This part carries a toy quadcopter's motor and rotor shaft below a gear housing, and is one of its four feet. Datum: rotor axis, ground at z = 0, x toward the body.

- Motor: can 7 by 20 mm, top at z = 22.5, axis at x = 6.0. The gears need that distance held. It gives off 1 W.
- Shaft: 1.46 mm, from z = 14 to a collar at 22.4, in two bushes of 1.5 × 3 × 2 mm. Fitting a propeller pushes down with up to 43 N.
- Housing: opens at z = 21.5, inner radius 7.1. A boss with a 1.1 mm pilot ends at x = 13, z = 20.2.
- Half a spoke, 3.4 mm wide, runs on to a ring at x = 35. Its seam rises from z = 21.5 to 23.0.
- Two 0.65 mm leads go from the can's bottom to a well at x = 42.7, 2.8 by 4.4 mm, beside the ring and open below at z = 22.5.
- Battery: slides in and out under the wells of the two rear cups, its top at z = 22.3.

The 82 g aircraft falls 0.75 m. Yearly need: 800,000.

The gear centres decide the layout. Motor and bushes sit in one ABS moulding, so a single tool sets their 6.0 mm.

The can stands on a shoulder at z = 2.5. Four crush ribs grip it at 6.91 mm while the bore round them keeps its draft. Slots up to z = 13 let the tube spring and open it to the air.

The bushes start at z = 14.5 and 20.4, about as far apart as the shaft allows. Each is pressed against a shoulder, and the upper shoulder takes the push of fitting a propeller. Their seats are 3.06 mm, with four ribs at 2.92 mm, which absorb scatter without splitting the sleeve.

Three ribs centre the cup in the housing with 0.1 mm of play, and one screw at x = 13 holds it. The leads climb a duct beside the motor, pass either side of the screw's post and are gripped by nibs in the half spoke. A tongue then closes the way under the ring and the well.

The model, in build123d:

```python
"""Motor cup."""

import math
from functools import cache
from build123d import *

WALL = 0.9
DRAFT = 1
LEAN = math.tan(math.radians(DRAFT))
LEAD_IN = 0.3
MOTOR_PRESS = 0.09
BUSH_PRESS = 0.08
SLIP = 0.1  # play on each side of a moulded spigot
CLEAR_D = 1.6
RING_OUT, RING_IN = 41, 35
RING_FOOT = 22.5
PLUG_WAY_AT, PLUG_WAY = 42.7, (2.8, 4.4)  # a well that passes a motor's plug through the deck
WELL_END = PLUG_WAY_AT + PLUG_WAY[0] / 2 + WALL
SPOKE_Z = 24.3  # the spoke's seam at the ring, before SEAM_DROP lowers it
SPOKE_BACK = [(1.7, 0.3), (1.6, 1.6), (0.7, 2.5)]
WIRE_WAY = [(0.8, 0.3), (0.75, 1.2), (0.35, 1.6)]
SEAM_DROP = 1.3  # the inner spoke's seam sinks toward the ring, so that the frame's half is deepest where it is bent most
LEAD_CLIPS, WAY_RISE = (19.5, 23.5), (25, 30.5, 33.8)  # where the cup's wire way grips the leads; where its floor starts to rise, meets the seam and levels out
WAY_FLOOR_Z, TONGUE_W = RING_FOOT + SLIP, 1.4  # the underside and the width of the cup's tongue
COLLAR_R = 8
COLLAR_FOOT = 17
POD_SEAM = 21.5
LOBE_AT = 13
LOBE_R = 3.4
RAMP_AT = LOBE_AT + LOBE_R + 0.2
TUBE_R, SLOT_W, SLOT_TOP = 4.45, 2.2, 13
SLEEVE_R, SLEEVE_FOOT = 2.55, 4
DUCT_W, DUCT_END = 1.6, 10.4  # the motor leads climb here
POST_D, POST_Z = 3.1, 20.2  # the cup's screw post meets the housing's boss here, above the leads
MOTOR_D = 7
MOTOR_Z = 2.5
CRUSH_RIB_D = 1
MODULE = 0.3
PINION_TEETH = 9
WHEEL_TEETH = 31
MOTOR_AT = MODULE * (PINION_TEETH + WHEEL_TEETH) / 2
BUSH_BORE, BUSH_D, BUSH_L = 1.5, 3, 2
BUSH_Z = (14.5, 20.4)
BUSH_SEAT_D, BUSH_RIB_D = BUSH_D + 0.06, 0.3  # a seat clears its bush, which four crush ribs hold
SHAFT_Z = BUSH_Z[1] + BUSH_L
MOTOR_LEAD_D = 0.65


def peg(d, z0, z1, x=0, y=0):
    """A round feature, d across at z0, that narrows by the draft toward z1."""
    return Solid.make_cone(d / 2, d / 2 - abs(z1 - z0) * LEAN, abs(z1 - z0), Plane((x, y, z0), x_dir=(0, 1, 0), z_dir=(0, 0, z1 - z0)))


def stub(d, z0, z1, x=0, y=0):
    """The same, d across at its narrow end z0."""
    return peg(d + 2 * abs(z1 - z0) * LEAN, z1, z0, x, y)


def bore(d, z0, z1, x=0, y=0, lead=LEAD_IN):
    """A straight hole from its mouth at z0, with a lead-in."""
    way = math.copysign(1, z1 - z0)
    with BuildPart(mode=Mode.PRIVATE) as hole:
        with BuildSketch(Plane.XZ):
            Polygon((0, z0), (d / 2 + lead, z0), (d / 2, z0 + way * lead), (d / 2, z1), (0, z1), align=None)
        revolve(axis=Axis.Z)
    return hole.part.moved(Pos(x, y))


def cap(r, z0, z1, edge, x=0):
    """A drafted round boss, of radius r at z0, with a rounded edge at z1."""
    with BuildPart(mode=Mode.PRIVATE) as boss:
        add(peg(2 * r, z0, z1, x))
        fillet(boss.edges().filter_by(GeomType.CIRCLE).sort_by(Axis.Z)[-1 if z1 > z0 else 0], edge)
    return boss.part


def lobe(r, z0, z1, edge):
    """The screw lobe: a drafted oval that runs from inside the motor's pod out round the screw."""
    with BuildPart(mode=Mode.PRIVATE) as oval:
        with BuildSketch(Plane.XY.offset(z0)):
            with Locations((LOBE_AT - 2.5, 0)):
                SlotCenterToCenter(5, 2 * r)
        extrude(amount=z1 - z0, taper=DRAFT)
        fillet(oval.edges().group_by(Axis.Z)[-1 if z1 > z0 else 0], edge)
    return oval.part


def drafted(half, z0, z1, corner=0):
    """A prism on an outline that is symmetric about x = 0; it narrows by the draft from z0 to z1."""
    with BuildPart(mode=Mode.PRIVATE) as prism:
        with BuildSketch(Plane.XY.offset(z0)) as plan:
            Polygon(*half, *[(-x, y) for x, y in reversed(half)], align=None)
            if corner:
                fillet(plan.vertices(), corner)
        extrude(amount=z1 - z0, dir=(0, 0, 1), taper=DRAFT)
    return prism.part


def rib(x0, x1, width, z0, z1):
    """A straight rib along x that narrows by the draft from z0 to z1."""
    inset = abs(z1 - z0) * LEAN
    return Solid.make_loft([Wire.make_polygon([(x0 + k, k - width / 2, z), (x1 - k, k - width / 2, z), (x1 - k, width / 2 - k, z), (x0 + k, width / 2 - k, z)])
                            for z, k in ((z0, 0), (z1, inset))], ruled=True)


def beam(half, stations, end_lean=0):
    """A spoke along x: its half section, carried through stations (x, z of the seam)."""
    section = [*half, *[(-y, z) for y, z in reversed(half)]]
    leans = [end_lean, *[0] * (len(stations) - 2), -end_lean]
    return Solid.make_loft([Wire.make_polygon([(x + lean * v, y, z + v) for y, v in section]) for (x, z), lean in zip(stations, leans)], ruled=True)


def on_ramp(x, start):
    """The station at x on a spoke's seam, which is level up to start and then rises to the ring."""
    return x, POD_SEAM + (SPOKE_Z - POD_SEAM) * (x - start) / (RING_IN - start)


def inner_stations(x0, x1):
    return [(x0, POD_SEAM), on_ramp(RAMP_AT, RAMP_AT), on_ramp(x1, RAMP_AT)]


def under(half):
    return [(y, -z) for y, z in reversed(half)]


def on_seam(x):
    """The point at x on the seam between the inner spoke's halves."""
    return x, on_ramp(x, RAMP_AT)[1] - SEAM_DROP * (x - RAMP_AT) / (RING_IN - RAMP_AT)


def inner_spoke(end, side):
    """The inner spoke's upper half (side 1) or lower half (side -1), solid."""
    with BuildPart(mode=Mode.PRIVATE) as half:
        add(beam(under(SPOKE_BACK) + SPOKE_BACK, inner_stations(LOBE_AT + 2, end)))
        with BuildSketch(Plane.XZ):
            Polygon((0, POD_SEAM), on_seam(RAMP_AT), on_seam(RING_OUT), (RING_OUT, POD_SEAM + side * COLLAR_R), (0, POD_SEAM + side * COLLAR_R), align=None)
        extrude(amount=LOBE_R, both=True, mode=Mode.INTERSECT)
    return half.part


def motor_bore():
    foot, flare = MOTOR_D / 2 + 0.03, (SHAFT_Z - MOTOR_Z) * math.tan(math.radians(0.55))
    return Solid.make_cone(foot, foot + flare, SHAFT_Z - MOTOR_Z, Plane((MOTOR_AT, 0, MOTOR_Z)))


def tube_slots():
    return rib(-TUBE_R - 2, TUBE_R + 2, SLOT_W + 0.2, 0, SLOT_TOP).rotate(Axis.Z, 90).moved(Pos(MOTOR_AT, 0))


def lead_nib(x, y, z0, z1, side):
    """An upright nib with a lead-in, whose crest lies at y and whose root lies toward side."""
    nib = Solid.make_cylinder(0.4, z1 - z0, Plane((x, y + side * 0.4, z0)))
    return nib.chamfer(0.2, None, [nib.edges().filter_by(GeomType.CIRCLE).sort_by(Axis.Z)[-1]])


def bush_ribs(z0, z1):
    """The four crush ribs of a bush's seat, with a lead-in at its mouth z0."""
    crush = Solid.make_cylinder(BUSH_RIB_D / 2, abs(z1 - z0), Plane(((BUSH_D - BUSH_PRESS + BUSH_RIB_D) / 2, 0, min(z0, z1))))
    crush = crush.chamfer(0.12, None, [crush.edges().filter_by(GeomType.CIRCLE).sort_by(Axis.Z)[0 if z1 > z0 else -1]])
    return [crush.rotate(Axis.Z, turn) for turn in (45, 135, -135, -45)]


@cache
def make_motor_cup():
    floor, sleeve_top = COLLAR_FOOT + WALL, SHAFT_Z - 0.2
    with BuildPart() as cup:
        # Collar, screw lobe and the inner spoke's lower half
        add([cap(COLLAR_R, POD_SEAM, COLLAR_FOOT, 0.6), lobe(LOBE_R, POD_SEAM, COLLAR_FOOT, 0.6)])
        add(inner_spoke(RING_IN - 0.2, -1))
        add([cap(COLLAR_R - WALL, POD_SEAM, floor, 0.2), lobe(LOBE_R - WALL, POD_SEAM, floor, 0.2)], mode=Mode.SUBTRACT)
        add(beam([*under(WIRE_WAY), (0.81, 0.3)], [*inner_stations(LOBE_AT + 1.6, WAY_RISE[0]), (WAY_RISE[1], on_seam(WAY_RISE[1])[1] + WIRE_WAY[-1][1] + 0.05)]), mode=Mode.SUBTRACT)
        # Pairs of nibs grip the leads in the wire way
        add([lead_nib(x, side * (MOTOR_LEAD_D - 0.02), on_ramp(x, RAMP_AT)[1] - 1.5, on_seam(x)[1] - 0.05, side) for x in LEAD_CLIPS for side in (1, -1)])
        # Its tongue floors the ring's tunnel and the well, and keeps the leads off the battery
        with BuildSketch(Plane.XZ):
            Polygon(on_seam(WAY_RISE[1]), (WAY_RISE[2], WAY_FLOOR_Z), (RING_OUT, WAY_FLOOR_Z), (RING_OUT, WAY_FLOOR_Z + WALL), (WAY_RISE[2], WAY_FLOOR_Z + WALL), align=None)
        extrude(amount=TONGUE_W / 2, both=True)
        with BuildSketch(Plane.XY.offset(WAY_FLOOR_Z)):
            with Locations((RING_OUT - 0.8, 0)):
                Rectangle(WELL_END - WALL - RING_OUT + 0.55, PLUG_WAY[1] - 0.4, align=(Align.MIN, Align.CENTER))
        extrude(amount=WALL)
        # Motor tube, wire duct and the shaft's sleeve
        add(stub(2 * TUBE_R, 0, floor, MOTOR_AT))
        chamfer(cup.edges().filter_by(GeomType.CIRCLE).sort_by(Axis.Z)[0], 0.4)
        add(stub(2 * TUBE_R + 2 * floor * LEAN, floor, POD_SEAM, MOTOR_AT) - cap(COLLAR_R - WALL / 2, POD_SEAM, floor, 0.1))
        add(peg(2 * TUBE_R + 2 * floor * LEAN - 0.1, floor, POD_SEAM, MOTOR_AT))
        add(rib(MOTOR_AT, DUCT_END + WALL + 0.3, DUCT_W + 2 * WALL + 0.6, COLLAR_FOOT + 0.3, 1))
        add(stub(2 * SLEEVE_R, SLEEVE_FOOT, floor))
        add(peg(2 * SLEEVE_R, floor, sleeve_top))
        add(drafted([(2.7, 0.3), (3.7, 3.4)], COLLAR_FOOT + 0.3, SLEEVE_FOOT).rotate(Axis.Z, -90))
        # Motor bore: the can stands on a shoulder, gripped over its length by four straight crush ribs, which keep it centred in the drafted bore
        add(motor_bore(), mode=Mode.SUBTRACT)
        add(stub(MOTOR_D - 1.6, MOTOR_Z - WALL, MOTOR_Z, MOTOR_AT), mode=Mode.SUBTRACT)
        add(stub(MOTOR_D, MOTOR_Z - WALL, 0, MOTOR_AT), mode=Mode.SUBTRACT)
        crush = Solid.make_cylinder(CRUSH_RIB_D / 2, POD_SEAM - MOTOR_Z, Plane(((MOTOR_D - MOTOR_PRESS + CRUSH_RIB_D) / 2, 0, MOTOR_Z)))
        crush = crush.chamfer(LEAD_IN, None, [crush.edges().filter_by(GeomType.CIRCLE).sort_by(Axis.Z)[-1]])
        add([crush.rotate(Axis.Z, turn).moved(Pos(MOTOR_AT, 0)) for turn in (50, 130, -130, -50)])
        add(rib(MOTOR_AT, DUCT_END + 0.4, DUCT_W + 0.6, POD_SEAM, 0), mode=Mode.SUBTRACT)
        add(lobe(LOBE_R - WALL, POD_SEAM, floor, 0.2), mode=Mode.SUBTRACT)
        # The screw's post parts the leads, and a nib on each side holds them down beside it while the cup is closed
        add(stub(POST_D, POST_Z, COLLAR_FOOT + 0.5, LOBE_AT))
        add([lead_nib(LOBE_AT, side * (POST_D / 2 + MOTOR_LEAD_D), COLLAR_FOOT + 0.5, POST_Z + 0.3, side) for side in (1, -1)])
        # The slots let the tube spring
        add(tube_slots(), mode=Mode.SUBTRACT)
        # Seats for the two bushes; the upper one's shoulder takes a push on the shaft
        add(stub(BUSH_D + 0.1, BUSH_Z[0] - 0.2, SLEEVE_FOOT), mode=Mode.SUBTRACT)
        add(bore(BUSH_SEAT_D, BUSH_Z[0] - 0.2, BUSH_Z[0] + BUSH_L, lead=0.02), mode=Mode.SUBTRACT)
        add(bore(BUSH_SEAT_D, sleeve_top, BUSH_Z[1], lead=0.2), mode=Mode.SUBTRACT)
        add([*bush_ribs(BUSH_Z[0] - 0.2, BUSH_Z[0] + BUSH_L), *bush_ribs(sleeve_top - 0.2, BUSH_Z[1])])
        add(peg(BUSH_BORE + 0.6, BUSH_Z[1], BUSH_Z[0] + BUSH_L), mode=Mode.SUBTRACT)
        # Three ribs centre the cup in its housing
        edge = COLLAR_R - WALL
        spigot = rib(edge - 1.3, edge - SLIP, WALL + 0.1, POD_SEAM, POD_SEAM + 1.2)
        spigot = spigot.chamfer(LEAD_IN, None, [spigot.edges().group_by(Axis.Z)[-1].sort_by(Axis.X)[-1]])
        spigot += rib(edge - 1.4, edge + 0.4, WALL + 0.3, floor, POD_SEAM)
        add([spigot.rotate(Axis.Z, turn) for turn in (85, 180, -85)])
        add(bore(CLEAR_D, COLLAR_FOOT, POST_Z, LOBE_AT, lead=0.15), mode=Mode.SUBTRACT)
    return cup.part


result = make_motor_cup()
```
